At the front of each crawler track a large wheel turns on a fixed, oil-filled shaft. Design the plain bearing that goes into each side of the wheel.

Positions are measured outward from the wheel's middle plane.
- The shaft's journal is 44.85 mm across and ends at 62.5 mm.
- A steel thrust face, 56 mm across, stands still at 62.5 mm. The wheel needs 0.3 mm of end play there.
- The wheel's hub has a 52 mm bore from 23 to 59.2 mm, and a 57 mm recess beyond.
- Oil comes out of the shaft at 22 mm.
- The bearing carries up to 15.5 kN in running and 30 kN when a stone jams the track, with up to 7 kN sideways.
- The wheel turns at up to 33 rpm, from -20 to 50 °C.
- Yearly need: 400.

High load at walking pace, with oil present, suits a plain bronze bush. Phosphor bronze also stands the shocks. A ball bearing wouldn't fit between a 45 mm shaft and a 52 mm bore.

The bush is 35 mm long with a 45 mm bore. Less its chamfers it offers about 1,500 mm², so it bears 10 MPa in running and 20 MPa when the track jams. The rubbing speed is only 0.08 m/s.

A 56 mm flange, 3 mm thick, rests on the hub's shoulder and takes the side push: 7 kN on 757 mm², 9 MPa. Its face comes to 62.2 mm, which gives the end play asked for.

The outside is 0.06 mm over the hub's bore, so it stays put. Pressing closes the bore by about 0.05 mm and leaves 0.10 mm for oil. I turn it from bronze tube, with 0.8 mm chamfers to lead it onto shaft and into hub.

CAD program (CadQuery, mm):

```python
"""Idler bush. z = 0 is the flange's sliding face, 62.2 mm out from the wheel's middle plane; z runs inward, toward that plane."""

import cadquery as cq

PRESS = 0.06
JOURNAL_D = 35
BEARING_BUSH_D = 42
BEARING_BUSH_L = 35
THRUST_D = 46
THRUST_T = 3
IDLER_GROW = 5  # added to each radius, so that the diameters 35, 42 and 46 above become 45, 52 and 56

grow = IDLER_GROW

outside, bore = BEARING_BUSH_D / 2 + grow, JOURNAL_D / 2 + grow
flange = cq.Workplane("XY").circle(THRUST_D / 2 + grow).extrude(THRUST_T)
bush = (
    cq.Workplane("XY")
    .circle(outside + PRESS / 2)
    .extrude(BEARING_BUSH_L)
    .union(flange)
    .faces(">Z")
    .workplane()
    .hole(2 * bore)
)
bush = bush.faces(">Z").edges().chamfer(0.8)
bush = bush.faces("<Z").edges(cq.selectors.RadiusNthSelector(0)).chamfer(0.8)

result = bush
```
